When the cradle of our wafer-cassette handler swings upright, its left side comes to rest on the yoke, a bare aluminium frame. Please design the piece that lands there. It does so once per exchange, 200,000 times, in vacuum to 1e-5 mbar and at 15 to 60 °C, without grease.

It sits in a recess in the underside of the cradle's deck: 14 mm wide, 2.5 deep, with R4.5 corners at the closed rear end. The deck's edge, where the recess is open, is 29.2 or more from the rear wall. Two M4 threads lie on the centreline, 6.7 and 22.7 from that wall. The yoke's top is 3 mm from the recess floor, and only the new piece may touch it. It lies under the whole recess except the front corner toward the handler's middle: there its edge slants in from the recess's side, starting 18.8 from the rear wall, and is 2.6 in at 29.2.

A set screw on the right is adjusted to match, but the left may carry everything for a moment: 30 N m / 0.141 m = 213 N. Quantity: 150 a year.

PEEK lands on bare aluminium without grease and keeps metal from striking metal. At 150 a year the pad is simply milled from sheet or bar.

It is 13.6 × 29 mm, which leaves 0.2 at each side and at the rear wall, and brings its front level with the nearest part of the deck's edge. Its R4.5 corners follow those of the recess. The 3 mm thickness fills the 2.5 deep recess and stands out by 0.5, so the deck itself stays clear of the yoke. The height needs no finer fitting, because the screw on the other side is set to it.

Two countersunk M4 screws, 16 apart, hold it. The countersinks are 9.36 wide for 8.96 heads, which puts the heads 0.2 below the landing face.

Around them, and without the 8 mm² that overhang the yoke's slanting edge, about 230 mm² of face is left bearing. With the whole 213 N on this side, the pressure is 213 / 230 = 0.9 MPa, which is little for PEEK.

The model, in FreeCAD:

```python
"""Rest pad. Lands on the left of the yoke; the screw on the right is set to match it.

Drawn upside down: z = 0 lies on the floor of the deck's recess, and the top face lands on the yoke.
The origin is in the pad's middle, 14.7 from the recess's rear wall."""

import FreeCAD as App
import Part
from FreeCAD import Vector

CLAMP_D = 9.525
CLEAR = {3: 3.4, 4: 4.5, 5: 5.5, 6: 6.6, CLAMP_D: 10.3}
FLAT_HEAD = {4: (8.96, 2.5), 5: (11.2, 3)}  # ISO 10642: head, key
CORNER_R = {6: 3.5, 8: 4.5, 12: 6.5, 16: 8.5, 20: 10.5}  # inside corners, by the diameter of their cutter
REST_PAD_STEP = 16
REST_PAD_SIZE = (13.6, 29, 3)
REST_PAD_SINK = 0.2


def countersink(d, top):
    return Part.makeCone(0, d / 2, d / 2, top - Vector(0, 0, d / 2))


width, length, thickness = REST_PAD_SIZE
pad = Part.makeBox(width, length, thickness, Vector(-width / 2, -length / 2, 0))
corners = [e for e in pad.Edges if abs(e.CenterOfMass.z - thickness / 2) < 1e-6]
pad = pad.makeFillet(CORNER_R[8], corners)
for y in (-REST_PAD_STEP / 2, REST_PAD_STEP / 2):
    pad = pad.cut(Part.makeCylinder(CLEAR[4] / 2, thickness + 2, Vector(0, y, -1)))
    pad = pad.cut(countersink(FLAT_HEAD[4][0] + 2 * REST_PAD_SINK, Vector(0, y, thickness)))

result = pad
Part.show(result)
```
